A glass guard door is held shut at its foot by an 8 mm bolt that rises 12 mm from the sill, and this piece on the door catches it, against 1,000 N of pull on the door. It screws to the lower end of the door's pull, which has two M5 threads 7 and 26 mm out from the pull's foot face; on the same line the bolt's axis lies 18 mm inward of that face. Between the pull's end and the rim round the bolt there are 9 mm, of which at least 3 mm must stay free because the door may hang low, and the bolt may be up to 3 mm off to either side along the door. The doors are wiped down daily; 192 pieces a year.

A flat strip of stainless 304 reaches in under the glass and has an eye for the bolt: laser cut, drilled and countersunk, with nothing to fold. At 5 mm thick it leaves 4 mm free over the bolt's rim, and the countersinks are on the underside so no screw head uses that up.

The eye is 16 mm along the door and 11 mm across. That gives the bolt 4 mm on each side for a door that hangs out of place, but only 1.5 mm in the direction of the pull, so the door can't rattle far.

The pull ends on the bridge inside the eye, 6.5 mm wide and 5 mm thick. Taken as a simple beam of 16 mm, 1,000 N bends it with 4,000 / 35 = 114 MPa, about half of what 304 stands before it yields. The strip is 28 mm wide and 62 mm long, with corners of 5 mm radius.

The part in CadQuery (millimetres):

```python
"""Keeper."""

import cadquery as cq

GLASS_T = 8
PULL = (50, 32)
PULL_PAD = (28, 1)
PULL_END_SCREWS = [(0, 7), (0, 26)]
KEEPER, KEEPER_EYE = (28, 12, 5), (16, 11)  # width, reach past the bolt, thickness; the hole that the bolt rises through
PULL_OFF = GLASS_T / 2 + PULL_PAD[1]
BOLT_OFF = 13
CLEARANCE = {3: 3.4, 4: 4.5, 5: 5.5, 6: 6.6, 8: 9, 10: 11}

(w, past, t), eye = KEEPER, -PULL_OFF - BOLT_OFF

opening = (
    cq.Workplane("XY")
    .center(0, eye)
    .rect(*KEEPER_EYE)
    .extrude(-t)
    .edges("|Z")
    .fillet(4)
)

underside = cq.Workplane(cq.Plane(origin=(0, 0, -t), xDir=(-1, 0, 0), normal=(0, 0, -1)))

result = (
    cq.Workplane("XY")
    .center(0, (PULL[1] + eye - past) / 2)
    .rect(w, PULL[1] - eye + past)
    .extrude(-t)
    .edges("|Z")
    .fillet(5)
    .cut(opening)
    .copyWorkplane(underside)
    .pushPoints(PULL_END_SCREWS)
    .cskHole(CLEARANCE[5], 2 * 1.12 * 5, 90)
)
```
